A small servo nods a robot's head through one pair of gears. You design the driving gear.

It meshes with an acetal sector cut from a 78-tooth gear: module 1, 20° pressure angle, 5 mm wide. The centres are 57 mm apart. The servo's shaft has a 25-tooth spline, 5.9 mm across and 3.6 mm long, with an M3 thread in its end. The sector's near face is level with the root of the spline.

The head may need 2.5 N m at peak, which is 64 N at the teeth. Speed is low, about 45° a second at the head. Children can touch the sector, so the pair must run without grease. It should be quiet. The yearly number is 2,000.

The centre distance fixes the count: 2 × 57 − 78 = 36 teeth. That gives a reduction of 2.17. The face is 5 mm wide, like the sector's.

Acetal running dry on acetal squeaks and wears fast, so I mould this gear in unfilled nylon 66, which runs dry and quietly on the sector's acetal. With 64 N on a 5 mm tooth of module 1, root bending is about 35 MPa. Sharp corners at the roots would about double the stress, to 70 MPa, and nylon yields at about 55 MPa in room air. So I round the roots to a radius of 0.3 mm, which holds the rise to about 1.4 times, or 50 MPa. The nylon bears that as a short peak, with little to spare. The rounding ends 0.27 mm above the root, and the sector's teeth touch the flank only from 0.5 mm up. Each tooth is 0.16 mm thinner than nominal, so moulding errors don't make the pair bind; the head has a little play in return. In room air the nylon swells by about 0.1 mm at the pitch radius, which takes up only half of that 0.16 mm.

The gear is injection moulded, so I avoid a thick disc. A ring-shaped recess 2.5 mm deep leaves a web of 2.5 mm between the rim and a 9.8 mm boss. The boss holds the spline seat, with a lead-in for assembly. Beyond the seat 1.4 mm remain, and the M3 screw clamps on that.

CAD program (CadQuery, mm):

```python
"""Tilt pinion."""

import math
import cadquery as cq

SERVO_HORN = 11.8
SERVO_TOP = 15.4
PINION_TEETH = 36
BACKLASH = 0.16
ROOT_RADIUS = 0.3  # sharp roots would take the nylon past yield
PINION_ANGLE = 211
SECTOR_Y = (-14.3, -9.3)


def polar(radius, degrees):
    return radius * math.cos(math.radians(degrees)), radius * math.sin(math.radians(degrees))


def turned(*corners):
    """A body of revolution about z, from the corners (radius, z) of its section."""
    return cq.Workplane("XZ").polyline(corners).close().revolve(360, (0, 0, 0), (0, 1, 0))


def gear_outline(teeth, first=0.0):
    """Involute teeth of module 1 and 20 degrees; one points in the direction first."""
    pitch, base = teeth / 2, teeth / 2 * math.cos(math.radians(20))
    involute = lambda r: math.sqrt(max(r * r / base / base - 1, 0)) - math.acos(min(base / r, 1))
    half = lambda r: math.degrees((math.pi / 2 - BACKLASH) / teeth + involute(pitch) - involute(r))
    radii, outline = (pitch - 1.25, pitch - 0.2, pitch + 1), cq.Workplane("XY")
    for k in range(teeth):
        middle = first + 360 * k / teeth
        rise, fall = ([polar(r, middle + way * half(r)) for r in radii[::-way]] for way in (-1, 1))
        outline = outline.lineTo(*rise[0]) if k else outline.moveTo(*rise[0])
        outline = outline.threePointArc(*rise[1:]).lineTo(*fall[0]).threePointArc(*fall[1:])
    return outline.close()


def spline_outline():
    """A servo's 25-tooth spline of 5.9."""
    return cq.Workplane("XY").polyline([polar(2.65 if k % 2 else 2.95, 7.2 * k) for k in range(50)]).close()


def spline_socket():
    """Its seat in a moulding, with a lead-in."""
    lead_in = cq.Workplane(obj=cq.Solid.makeCone(6.5 / 2, 5.1 / 2, 0.7))
    return spline_outline().extrude(SERVO_TOP - SERVO_HORN).union(lead_in)


teeth = PINION_TEETH
first = PINION_ANGLE - 180 - 90
wide = SECTOR_Y[1] - SECTOR_Y[0]
r = teeth / 2 - 3.4

result = (
    gear_outline(teeth, first)
    .extrude(wide)
    .edges("|Z")
    .filter(lambda e: math.hypot(e.Center().x, e.Center().y) < teeth / 2 - 1)
    .fillet(ROOT_RADIUS)  # the tooth roots
    .cut(turned((4.9, 0), (r, 0), (r - 0.1, 2.5), (5, 2.5)))
    .cut(spline_socket())
    .cut(cq.Workplane("XY").circle(1.6).extrude(10, both=True))
)
```
